On a robot's turret, one bracket holds the foot of a levelling link and one end of a gas spring. Coordinates in mm: x rearward from the slewing axis, y up from the turret's milled deck, z left from the arm's middle plane.

- Link pin, 40 mm, pressed in along z at x 40, y 505. The link's eye starts at z 125. Link force: 5 kN either way.
- Spring pin, 30 mm, along z at x 140, y 210. The spring's eye spans z 170 to 230 and pushes with 20 kN, within 15° of level. The bracket must bear this alone.
- Deck threads: four M16 at x 82 and 188, z 150 and 194. Two 12 mm locating pins at x 135, z 146 and 198.
- An M12 proximity switch faces the link's eye at x 51.4, y 462.5, which is 44 mm from the link pin.
- 200 a year, indoors.

The two pins and the deck lie in different planes, which suits a casting. I choose ductile iron, sand-cast flat, with 1.5° of draft from a parting at z 80. Only the foot, eye and spring boss are milled.

A 50 mm thick post rises from the foot to an eye 112 across and 62 wide, which ends 3 mm short of the link. Two pockets lighten the post and leave a 16 mm web.

The spring boss is 62 mm across at its root and ends at z 169, 1 mm from the spring's eye. Its load acts 84 mm beyond the post: 20 kN x 84 = 1.7 kN m, about 76 MPa there.

The foot is 154 x 152 and 33 thick, milled to 28 under the screw heads. Both loads together tip it with 20 x 0.21 + 5 x 0.505 = 6.7 kN m. Each front M16 then takes about 25 kN, well below its preload.

The part in CadQuery (millimetres):

```python
"""Horn: the bracket; its balancer is the gas spring. y counts from the base's underside, so the turret's deck lies at y 410."""

import math
import cadquery as cq

SHOULDER = (-350, 675)  # from the waist axis and the base's underside; rearward and up
REAR_HORN = (390, 240)  # short side of the lower parallelogram
DRAFT = 1.5
LEAD = 0.8  # lead-in chamfers
CLEARANCE = {3: 3.4, 4: 4.5, 5: 5.5, 6: 6.6, 8: 9, 10: 11, 12: 13.5, 16: 17.5, 20: 22, 24: 26}
DRILL_POINT = 118
TIE_DOWN = 6.6  # holes by which large castings are screwed to the machine's table


def polar(radius, angle):
    return radius * math.cos(math.radians(angle)), radius * math.sin(math.radians(angle))


ROLLER_BORE = 40
EYE = 112
EYE_WIDE = 62
HORN_Z = 60  # far face of the link pin's eye
SHOULDER_SWITCH_AT = (44, 285)
DECK_TOP = 410
HORN_FOOT = (58, 212, 64, 216, 33)  # from and to rearward, from and to across, thick
HORN_POST = (80, 178)  # its corners in the foot
HORN_PIN = 12
HORN_LOBE, HORN_LOBE_HOLE, HORN_LOBE_HOLES = (215, 575, 75), 11, [(215, 535), (265, 580)]
HORN_SCREWS, HORN_PINS = [(x, z) for z in (150, 194) for x in (82, 188)], [(135, z) for z in (146, 198)]  # a socket passes the balancer's boss on either side
BALANCER_PIVOT = (140, 620)
BALANCER_Z = 200
BALANCER_PIN = 30
BALANCER_EYE = (64, 60)
LIMIT_SWITCH = 12


def outline(circles, z):
    """A wire at height z that runs anticlockwise round circles (x, y, radius); a negative radius is a hollow curve."""
    sketch = cq.Workplane("XY", origin=(0, 0, z))
    if len(circles) == 1:
        x, y, r = circles[0]
        return sketch.moveTo(x, y).circle(r).val()
    runs = []
    for (x0, y0, r0), (x1, y1, r1) in zip(circles, circles[1:] + circles[:1]):
        angle = math.atan2(y1 - y0, x1 - x0) - math.acos((r0 - r1) / math.hypot(x1 - x0, y1 - y0))
        c, s = math.cos(angle), math.sin(angle)
        runs.append(((x0 + c * r0, y0 + s * r0), (x1 + c * r1, y1 + s * r1)))
    sketch = sketch.moveTo(*runs[0][0])
    for (_, b), (c, _) in zip(runs, runs[1:] + runs[:1]):
        sketch = sketch.lineTo(*b).tangentArcPoint(c, relative=False)
    return sketch.wire().val()


def oblong(x0, x1, y0, y1, r):
    return [(x0 + r, y0 + r, r), (x1 - r, y0 + r, r), (x1 - r, y1 - r, r), (x0 + r, y1 - r, r)]


def drafted(circles, start, end, edge=0):
    """The outline drawn from height start to end, narrowing as it goes, with its far edge rounded."""
    inset = abs(end - start) * math.tan(math.radians(DRAFT))
    far = [(x, y, r - inset) for x, y, r in circles]
    block = cq.Workplane(obj=cq.Solid.makeLoft([outline(circles, start), outline(far, end)], True))
    if edge:
        block = block.faces(">Z" if end > start else "<Z").edges().fillet(edge)
    return block


def slab(circles, low, parting, high, edge):
    """A cast plate with draft both ways from its parting."""
    return drafted(circles, parting, low, edge).union(drafted(circles, parting, high, edge))


def blend(body, shape, radius):
    """Joins the shape to the casting, with a fillet where they meet."""
    old = cq.Compound.makeCompound(body.edges().vals() + shape.edges().vals())
    return (
        body.union(shape)
        .edges()
        .filter(lambda e: cq.Vertex.makeVertex(*e.positionAt(0.5).toTuple()).distance(old) > 0.01)
        .fillet(radius)
    )


def point_of(d):
    return d / 2 / math.tan(math.radians(DRILL_POINT / 2))


def seat(d, depth):
    """A bore down from the origin, with a lead-in at its mouth."""
    return (
        cq.Workplane("XZ")
        .polyline([(0, 0), (d / 2 + LEAD, 0), (d / 2, -LEAD), (d / 2, -depth), (0, -depth)])
        .close()
        .revolve(360, (0, 0), (0, 1))
    )


LINK_FOOT = (SHOULDER[0] + REAR_HORN[0], SHOULDER[1] + REAR_HORN[1])
HORN_PARTING = HORN_Z + 20
BALANCER_BOSS = BALANCER_Z - BALANCER_EYE[1] / 2 - 1
HORN_LEDGE = 134  # the foot's top is milled from here outward
HORN_TIES = [(125, 495), (125, 540), (110, 710), (92, 790)]

# As cast: the foot still has its stock.
x0, x1, z0, z1, thick = HORN_FOOT
post = [(*LINK_FOOT, 48), (-560, 640, -600), *[(x, DECK_TOP + 20, 14) for x in HORN_POST], (-190, 620, 390)]
horn = slab(post, HORN_Z + 6, HORN_PARTING, HORN_Z + EYE_WIDE - 6, 7)
horn = horn.union(slab([(150, 475, 20), HORN_LOBE, (150, 680, 20)], HORN_Z + 14, HORN_PARTING, HORN_Z + EYE_WIDE - 14, 5))
for pocket in ([(92, 690, 20), (146, 700, 20), (84, 828, 14)], [(100, 480, 16), (158, 480, 16), (160, 546, 16), (88, 560, 16)]):
    horn = horn.cut(drafted(pocket, HORN_Z + EYE_WIDE - 5, HORN_Z + 22, 6))
horn = blend(horn, slab(oblong(x0, x1, DECK_TOP - 5.5, DECK_TOP + thick, 5), z0, HORN_PARTING, z1, 0), 5)
horn = blend(horn, slab([(*LINK_FOOT, EYE / 2)], HORN_Z, HORN_PARTING, HORN_Z + EYE_WIDE, 3), 3)
horn = blend(horn, drafted([(*BALANCER_PIVOT, 32)], HORN_PARTING, BALANCER_BOSS, 2), 8)

# The foot's underside and ledge are milled.
horn = horn.cut(cq.Workplane("XY").box(x1 - x0 + 20, 20, z1 - z0 + 20, centered=False).translate((x0 - 10, DECK_TOP - 20, z0 - 10)))
horn = horn.cut(cq.Workplane("XY").box(x1 - x0, 8, 100, centered=False).translate((x0, DECK_TOP + thick - 5, HORN_LEDGE)))

# Link pin and balancer pin
horn = horn.cut(seat(ROLLER_BORE, EYE_WIDE).translate((*LINK_FOOT, HORN_Z + EYE_WIDE)))
horn = horn.cut(seat(BALANCER_PIN, BALANCER_BOSS - HORN_Z - 6).translate((*BALANCER_PIVOT, BALANCER_BOSS)))

# Shoulder's limit switch: its thread from below, and room above it
dx, dy = polar(*SHOULDER_SWITCH_AT)
switch = cq.Workplane("XY", origin=(LINK_FOOT[0] + dx, LINK_FOOT[1] + dy, HORN_Z))
horn = horn.cut(switch.workplane(offset=2 * LIMIT_SWITCH).circle(LIMIT_SWITCH / 2 + 1).extrude(EYE_WIDE - 2 * LIMIT_SWITCH))
horn = horn.cut(switch.circle(LIMIT_SWITCH / 2).extrude(2 * LIMIT_SWITCH))

# Screws and pins from below
horn = horn.cut(cq.Workplane("XZ", origin=(0, DECK_TOP, 0)).pushPoints(HORN_SCREWS).circle(CLEARANCE[16] / 2).extrude(-thick))
pin_depth = 1.5 * HORN_PIN + 0.5
pin_hole = (
    cq.Workplane("XY")
    .polyline([(0, 0), (HORN_PIN / 2, 0), (HORN_PIN / 2, pin_depth), (0, pin_depth + point_of(HORN_PIN))])
    .close()
    .revolve(360, (0, 0), (0, 1))
)
for x, z in HORN_PINS:
    horn = horn.cut(pin_hole.translate((x, DECK_TOP, z)))

# Holes through the lobe and the pockets' floors
horn = horn.cut(
    cq.Workplane("XY", origin=(0, 0, HORN_Z + EYE_WIDE - 14)).pushPoints(HORN_LOBE_HOLES).circle(HORN_LOBE_HOLE / 2).extrude(-(EYE_WIDE - 26))
)
horn = horn.cut(cq.Workplane("XY", origin=(0, 0, HORN_Z + 22)).pushPoints(HORN_TIES).circle(TIE_DOWN / 2).extrude(-18))

result = horn
```
